- Joins a conveyor's drive head to the end of its aluminium beam.
- Datum: the beam's end face, at the middle of its chamber, in mm.
- Beam side: chamber 38 wide, 22.5 high, open for 100. A 6 mm cross screw passes 44 inside, 9.5 from the middle on the side away from the carrying face.
- Head side: two side plates with seats 46 apart. An M6 screw enters from each, 9.5 outside the beam end at mid-height. Ribs on the plates leave a slot 22.4 high at the seats. The next piece in the head is about 75 away.
- The head and its gearmotor weigh 7 kg, with their centre about 120 outside the beam and 70 to one side: some 8 N m of bending and 5 N m of twist.
- The chain's pull presses the side plates onto the beam end.
- Fitted by one person who holds the head up. 4,000 a year.

The chain's pull goes straight into the beam end, so this piece carries weight and twist and keeps the head from sliding out. A long tongue does that with small forces: it reaches 88 mm into the chamber, 37.4 mm wide and 22 mm high. The last 22 mm taper to 31 mm, so one person can find the opening while holding the head.

I die cast it in A380. A solid block would shrink and hold pores, so the tongue is cored to two side rims of 4.3 mm joined by a 3 mm deck, and the root to a cross of ribs. Both rims are notched 44 mm in, where the cross screw locks them.

The root is 46 mm wide and fits between the ribs with about 0.2 mm on each side, which stops it from turning on its two screws. Its ends are faced, since they set the head's width, and tapped M6, 15 mm deep.

The part in build123d (millimetres):

```python
"""Connector. y = 0 is the beam's end face, and the beam lies toward -y. Drawn upside down: the carrying face is toward -z."""

from math import radians, tan
from build123d import *

DRAFT, BLEND = 1.5, 0.6
STOCK = 0.4  # on cast faces that are machined
TAP_PITCH = {4: 0.7, 5: 0.8, 6: 1.0}
CUT = Mode.SUBTRACT
AXLE_Z = 53
BEAM_W, BEAM_H = 65, 64  # X65 conveyor beam
HEAD_L, END_R = 208, AXLE_Z
BEAM_MID = BEAM_H / 2 - END_R
ROOT_SEAT = 9.5
ROOT_SCREW = (-198.5, BEAM_MID)
FRAME_TAP = 15
TONGUE_L, TONGUE_W, TONGUE_H, TONGUE_TAPER, TIP_W, TIP_DROP = 88, 37.4, 22, 22, 31, 1.5
TONGUE_RIM, TONGUE_DECK, TONGUE_WALL = 4.3, 6.3, 3
NOTCH_Y, NOTCH_W, NOTCH_DEEP = -44, 8, 6
ROOT_L, ROOT_NECK, ROOT_W = 31, 4, BEAM_W - 2 * ROOT_SEAT
ROOT_HOLE_Y = HEAD_L + ROOT_SCREW[0]


def polygon(points, radius=0):
    with BuildSketch() as sketch:
        Polygon(*points, align=None)
        if radius:
            fillet(sketch.vertices(), radius)
    return sketch.sketch


def rectangle(x0, x1, y0, y1, radius=0):
    return polygon([(x0, y0), (x1, y0), (x1, y1), (x0, y1)], radius)


def drafted(sketch, z0, z1, angle=DRAFT, plane=Plane.XY, mode=Mode.ADD, blend=0):
    """Extrudes a sketch from z0 to z1 over a plane; it narrows toward z1, where blend rounds its edges."""
    for face in sketch.faces():
        solid = Solid.extrude(face, (0, 0, z1 - z0))
        if angle:
            solid = solid.draft(solid.faces().filter_by(Plane.XY, reverse=True), Plane.XY, angle if z1 > z0 else -angle)
        if blend:
            solid = solid.fillet(blend, solid.edges().group_by(Axis.Z)[-1 if z1 > z0 else 0])
        add(plane.offset(z0) * solid, mode=mode)


def revolved(points):
    return Solid.revolve(Face(Wire.make_polygon([(r, 0, z) for r, z in points])), 360, Axis.Z)


def turned(points, plane=Plane.XY, mode=Mode.ADD):
    """Revolves a half section of (radius, z) points about the plane's normal."""
    add(plane * revolved(points), mode=mode)


def round_boss(d, z0, z1, angle=DRAFT, plane=Plane.XY, mode=Mode.ADD):
    turned([(0, z0), (d / 2, z0), (d / 2 - abs(z1 - z0) * tan(radians(angle)), z1), (0, z1)], plane, mode)


def cored(d, z0, z1, angle=2, plane=Plane.XY):
    round_boss(d, z0, z1, angle, plane, CUT)


def bore(d, z0, z1, plane=Plane.XY, lead=0):
    """A plain hole from z0 to z1, with a lead-in chamfer at z0."""
    way = 1 if z1 > z0 else -1
    turned([(0, z0), (d / 2 + lead, z0), *([(d / 2, z0 + way * lead)] if lead else []), (d / 2, z1), (0, z1)], plane, CUT)


ROOT_HOLE, ROOT_CORE = Plane.YZ.shift_origin((0, ROOT_HOLE_Y, 0)), 4.7


def connector_casting():
    w, root, h, knee = TONGUE_W / 2, ROOT_W / 2 + 2 * STOCK, TONGUE_H / 2, -TONGUE_L + TONGUE_TAPER
    half = [(TIP_W / 2, -TONGUE_L), (w, knee), (w, ROOT_NECK), (root, ROOT_NECK), (root, ROOT_L)]
    inner = w - TONGUE_RIM
    channel = [(TIP_W / 2 - 2.4, -TONGUE_L - 1), (inner, knee), (inner, -1.5)]
    with BuildPart() as connector:
        for side in (1, -1):
            drafted(polygon(half + [(-x, y) for x, y in half[::-1]], 0.8), 0, side * h, 1)
            drafted(polygon(channel + [(-x, y) for x, y in channel[::-1]]), side * h, side * TONGUE_DECK, 3, mode=CUT, blend=BLEND)
            # pockets in the root leave a cross of ribs
            for sx in (1, -1):
                drafted(rectangle(sx * 2, sx * (w - 3), 1.5, ROOT_HOLE_Y + 6, 1.5), side * h, side * 1.5, 3, mode=CUT, blend=BLEND)
                drafted(rectangle(sx * 2, sx * (root - 4.5), ROOT_HOLE_Y + 9.5, ROOT_L - 3, 1.5), side * h, side * 1.5, 3, mode=CUT, blend=BLEND)
        round_boss(10, -w + 1, w - 1, 0, ROOT_HOLE)
        for side in (1, -1):
            cored(ROOT_CORE, side * root, 0, 1.3, ROOT_HOLE)
        # the tongue is cored out from below
        for sx in (1, -1):
            for y0, y1, wide in ((-TONGUE_L + 3, knee - 1.2, TIP_W / 2 - 3), (knee + 1.2, NOTCH_Y - 1.2, inner - 0.5), (NOTCH_Y + 1.2, -2, inner - 0.5)):
                drafted(rectangle(sx * 1.2, sx * wide, y0, y1, 1.5), -TONGUE_DECK - BLEND, TONGUE_DECK - TONGUE_WALL, 3, mode=CUT, blend=BLEND)
        with Locations((0, NOTCH_Y - 3)):  # ejector pad
            cored(6, TONGUE_DECK, TONGUE_DECK - 0.25, 20)
        # notch for the beam's cross screw, and the lead-in at the tip
        with BuildSketch(Plane.YZ):
            floor = h - NOTCH_DEEP + NOTCH_W / 2 - 0.5
            with BuildLine():
                Polyline((NOTCH_Y - NOTCH_W / 2 + 0.5, floor), (NOTCH_Y - NOTCH_W / 2 - 0.3, h + 1), (NOTCH_Y + NOTCH_W / 2 + 0.3, h + 1), (NOTCH_Y + NOTCH_W / 2 - 0.5, floor))
                ThreePointArc((NOTCH_Y - NOTCH_W / 2 + 0.5, floor), (NOTCH_Y, h - NOTCH_DEEP + 0.5), (NOTCH_Y + NOTCH_W / 2 - 0.5, floor))
            make_face()
        notch = extrude(amount=w + 1, both=True, mode=Mode.PRIVATE)
        add(notch - Box(2 * inner - 1, 4 * TONGUE_L, 2 * TONGUE_H, mode=Mode.PRIVATE), mode=CUT)
        for side in (1, -1):
            drafted(polygon([(-TONGUE_L - 1, side * (h - 4.5)), (-TONGUE_L + 2, side * (h - TIP_DROP)), (knee, side * h), (knee, side * (h + 1)), (-TONGUE_L - 1, side * (h + 1))]), -w, w, 0, Plane.YZ, CUT)
    return connector.part


with BuildPart() as connector:
    add(connector_casting())
    for side in (1, -1):
        drafted(rectangle(ROOT_NECK - 1, ROOT_L + 1, -TONGUE_H, TONGUE_H), side * ROOT_W / 2, side * ROOT_W, 0, Plane.YZ, CUT)
        bore(6, side * ROOT_W / 2, side * (ROOT_W / 2 - FRAME_TAP), ROOT_HOLE)
    bore(6 - TAP_PITCH[6], -ROOT_W, ROOT_W, ROOT_HOLE)

result = connector.part
```
